A quadcopter's compass sits on a 3.5 mm carbon-fibre rod. This part holds the rod's lower end for good and makes the mast removable. Each time it goes back, the heading must return within 1°, and it must not fit back to front.

The datum is the flat end of the threaded stud that it stands on, z up, in mm.
- A slot crosses the stud's end, 3 wide and 3.5 deep, its centre 0.5 off the axis.
- A screwed collar presses down at z 3.5. Its bore is 9 below that level and 6 above it, up to z 14.5.

A knock of 20 N can strike sideways at z 87.5. Use is outdoors. One per aircraft, 500 a year.

The part is round but for one feature, so it is turned from aluminium 6061-T6, and the key is then milled.

A flange of 8.6 mm diameter and 3.5 mm height fits the collar's wide bore and takes its pressure. Below it a key 2.97 mm wide and 3 mm deep enters the slot. The slot is 0.5 mm deeper, so the flange seats on the stud and not the key. Over a key about 8 mm long, a play of 0.1 mm would allow 0.7° of turn each way, so two fittings could differ by 1.4° and miss the 1°. The finished key is therefore held to ± 0.01 mm, and the stud's designer is asked for a finished slot of 3.00 to 3.02 mm. The play is then 0.06 mm at most, which is 0.9° from stop to stop. Like the slot, the key is 0.5 mm off centre. Turned round, it enters only with the mast 1 mm off the axis, and the collar, with just 0.2 mm of room round the flange, then won't start on the stud's thread.

Above, a 5.9 mm sleeve holds the rod in a 3.6 mm bore, 12.5 mm deep, with 0.05 mm of glue all round. At the flange the knock bends the sleeve with 20 x 84 N mm: 1,680 / 17.4 = 97 MPa, about a third of yield.

The model, in CadQuery:

```python
"""Mast ferrule."""

import cadquery as cq

LEAD_IN = 0.3
MAST_STUD_Z = 15.5
KEY_W = 3
KEY_X = 0.5
KEY_L = 3
KEY_PLAY = 0.03  # at most 0.06 with the tolerances of key and slot, to return the heading within 1 degree
FERRULE_FLANGE_D, FERRULE_FLANGE_T, FERRULE_D, FERRULE_TOP, ROD_Z = 8.6, 3.5, 5.9, 30, 17.5
ROD_BORE = 3.6


def section(points):
    """Half the section of a turned piece, as (radius, z)."""
    return cq.Workplane("XZ").polyline(points).close()


flange, r, top = FERRULE_FLANGE_D / 2, FERRULE_D / 2, FERRULE_TOP - MAST_STUD_Z
ferrule = section([(0, -KEY_L), (flange - LEAD_IN, -KEY_L), (flange, LEAD_IN - KEY_L), (flange, FERRULE_FLANGE_T),
                   (r, FERRULE_FLANGE_T), (r, top - LEAD_IN), (r - LEAD_IN, top), (0, top)]
                  ).revolve(360, (0, 0), (0, 1))
ferrule = ferrule.cut(
    cq.Workplane("XY")
    .center(KEY_X, 0)
    .rarray(KEY_W - KEY_PLAY + FERRULE_FLANGE_D, 1, 2, 1)
    .rect(FERRULE_FLANGE_D, 2 * FERRULE_FLANGE_D)
    .extrude(-KEY_L)
)
ferrule = (
    ferrule.faces(">Z").workplane()
    .cskHole(ROD_BORE, ROD_BORE + 2 * LEAD_IN, 90, depth=FERRULE_TOP - ROD_Z)
)

result = ferrule
```
